Each of a transformer's three limbs needs a low-voltage winding for 231 V and 909 A at 50 Hz, 120 windings a year. The limb has 291 cm² of iron, to run between 1.60 and 1.65 T. The winding is wound on strips that end at 224 mm diameter, and is 450 mm high between its end rings. An insulating tube of 280 mm bore surrounds it and needs a 4 mm oil duct inside. Both ends of the conductor are welded to upright copper bars, 50 x 6 mm, on the same side: the inner bar's outer face lies 115 mm from the axis, the outer bar's inner face 127.5 mm. Oil enters through the end rings at eleven places 30° apart, with none at the bars.

The iron sets the turns: 231 / (4.44 x 50 x 0.0291 x 1.62) = 22, and no other whole number stays in the flux range.

For 909 A I use copper foil as wide as the winding is high. At 450 x 0.65 mm it has 292.5 mm² and carries 3.1 A/mm². Each turn is one layer, wound with paper between, and the whole foil edge is free for the weld to its bar.

The wall is 24 mm thick: 14.3 mm of copper, 2.2 mm of paper and a 7.5 mm oil duct halfway through. The duct leaves two packs of 8.25 mm, each with oil on both faces. It is split into eleven channels in line with the oil inlets.

At the bars the winding is flat and has no channel, and all 22 turns pass between them. With 0.7 mm foil and thicker paper they would need 20 mm, and the 6 mm bars leave only 12.5 mm. Moving the bars apart is not enough: the inner one's back lies 109 mm from the axis, and 109 + 6 + 20 + 6 = 141 mm is past the tube's 140 mm. So the foil is 0.65 mm thick and the paper 0.1 mm a turn, which is ample for 10.5 V, and I ask the bars' designer to make both bars 4 mm thick. The turns take 22 x 0.75 = 16.5 mm, between bar faces at 113 and 129.5 mm, and the outer bar still ends at 133.5 mm. Above the coil the bars' outer faces stay where they are, for the joints there. The bars carry 909 / (50 x 4) = 4.5 A/mm² there, bare and in oil.

The two duct strips beside the bars taper to nothing toward them. At full height they would hold the outer turns over 3 mm off the inner ones, and push the outer bar into the duct to the tube. The duct in the wall is 7.5 mm wide to keep the outside diameter. The outside diameter of 272 mm leaves the duct to the next tube.

CAD program (OpenSCAD, mm):

```openscad
// LV winding.

$fn = 240;

COIL_H = 450;
CORE_TUBE = [214, 218];
LV_COIL = [224, 272];
DUCTS = 12;
DUCT_T = 7.5;
DUCT_STRIP = 10;
LEAD_W = 50;
LEAD_T = 4;
// from the limb's axis and above the coil: foot, step, upright, top
START_BAR = [CORE_TUBE[1] / 2, 40, 174, 170];
FINISH_BAR = [129.5, 26, 198, 95];

// A plain ring between two diameters.
module ring(inside, outside) {
    difference() {
        circle(d = outside);
        circle(d = inside);
    }
}

// Along the coil, between pressboard strips that are wound in with it; they are drawn as one with their layer.
module oil_ducts(inside, outside) {
    difference() {
        ring(inside, outside);
        for (i = [0 : DUCTS - 1])
            rotate((i + 0.5) * 360 / DUCTS)
                translate([(inside + outside) / 4, 0])
                    square([outside - inside, DUCT_STRIP], center = true);
    }
}

// Ducts half-way through the winding's build, but for the one at the leads.
// The strips on either side of the leads are tapered toward them when wound in.
module middle_ducts(sizes) {
    middle = (sizes[0] + sizes[1]) / 2;
    half = 180 / DUCTS;
    difference() {
        oil_ducts(middle - DUCT_T, middle + DUCT_T);
        polygon([
            [0, 0],
            sizes[1] * [cos(270 - half), sin(270 - half)],
            sizes[1] * [cos(270 + half), sin(270 + half)]
        ]);
    }
}

// A lead's recess, between two distances from the limb's axis.
module lead_recess(from, to) {
    translate([-LEAD_W / 2, -to])
        square([LEAD_W, to - from]);
}

linear_extrude(height = COIL_H)
    difference() {
        ring(LV_COIL[0], LV_COIL[1]);
        middle_ducts(LV_COIL);
        lead_recess(0, START_BAR[0] + LEAD_T);
        lead_recess(FINISH_BAR[0], LV_COIL[1]);
    }
```
